Five insulated bars, 50.8 mm high, stand on edge between two sheet-steel webs of an indoor busway; this part brings the pull of two M6 bolts, 32.5 mm above and below the bars' axis, to the middle of a web, and earths both bolts through the web's bare steel. Each bolt pulls with 630 N as set and 855 N when its disc springs, 12.5 mm across, are pressed flat, while the middle of the web must stay free to move 0.6 mm in or out against its held edges. The web is flat over a height of 93 mm, at some stations a bend begins 11.5 mm to one side of the bolts' line, and 24,000 parts are needed a year.

A flat plate would also press on the web near its held edges, and the web could not follow the bars. This one is joggled: it bears on about 35 mm in the middle, over the bars, and its ends stand 1 mm off, more than the 0.6 mm that the web moves.

The plate is 22 mm wide, which leaves 0.5 mm to the nearby bend, and 4.76 mm thick. Bending in the middle is 630 x (32.5 - 9) / 83 mm³ = 178 MPa, or 242 MPa with the springs flat. S355 yields at 355 MPa.

The joggle ends before the springs' seats begin, so the springs stand on flat metal. At 24,000 a year, blanking, joggling and piercing on a press pay for their tools. Zinc plating conducts, so the plate earths the bolts, which paint would prevent.

The model, in CadQuery:

```python
"""Tie plate. Brings the force of two sprung tie bolts to the middle of a web, which can so follow the stack while the covers hold its flanges.

It is zinc plated and lies on bare sheet, so that it earths itself and both bolts."""

import math

import cadquery as cq

M6_CLEAR = 6.6
TIE_Z = 32.5
TIE_PLATE = (22, 84)
TIE_PLATE_T = 4.76  # 3/16 inch
TIE_PLATE_R = 3
TIE_SEAT = 36  # between the bends' corners on the middle line; 34.8 of it bears on the web, over the bars
JOGGLE, JOGGLE_RUN = 1, 6  # the ends stand off the web


def tie_section(length):
    """A joggled strip along y, with its seat on z = 0."""
    seat, top = TIE_SEAT / 2, TIE_PLATE_T + JOGGLE
    # the bends' corners lie this far to either side of those of the middle line
    shift = TIE_PLATE_T / 2 * math.tan(math.atan2(JOGGLE, JOGGLE_RUN) / 2)
    lower = [(seat + shift, 0), (seat + JOGGLE_RUN + shift, JOGGLE), (length / 2, JOGGLE)]
    upper = [(length / 2, top), (seat + JOGGLE_RUN - shift, top), (seat - shift, TIE_PLATE_T)]
    half = lower + upper
    return cq.Workplane("YZ").polyline(half + [(-y, z) for y, z in reversed(half)]).close()


plate = (
    tie_section(TIE_PLATE[1])
    .extrude(TIE_PLATE[0] / 2, both=True)
    # inside of the bends, then their outside
    .edges("|X and (not (<Z or >Z or <Y or >Y))")
    .fillet(TIE_PLATE_T)
    .edges("(|X and (<Z or >Z)) and (not (<Y or >Y))")
    .fillet(2 * TIE_PLATE_T)
    .edges("|Z and (<Y or >Y)")
    .fillet(TIE_PLATE_R)
    .copyWorkplane(cq.Workplane("XY", origin=(0, 0, TIE_PLATE_T + JOGGLE)))
    .pushPoints([(0, -TIE_Z), (0, TIE_Z)])
    .hole(M6_CLEAR)
)

result = plate
```
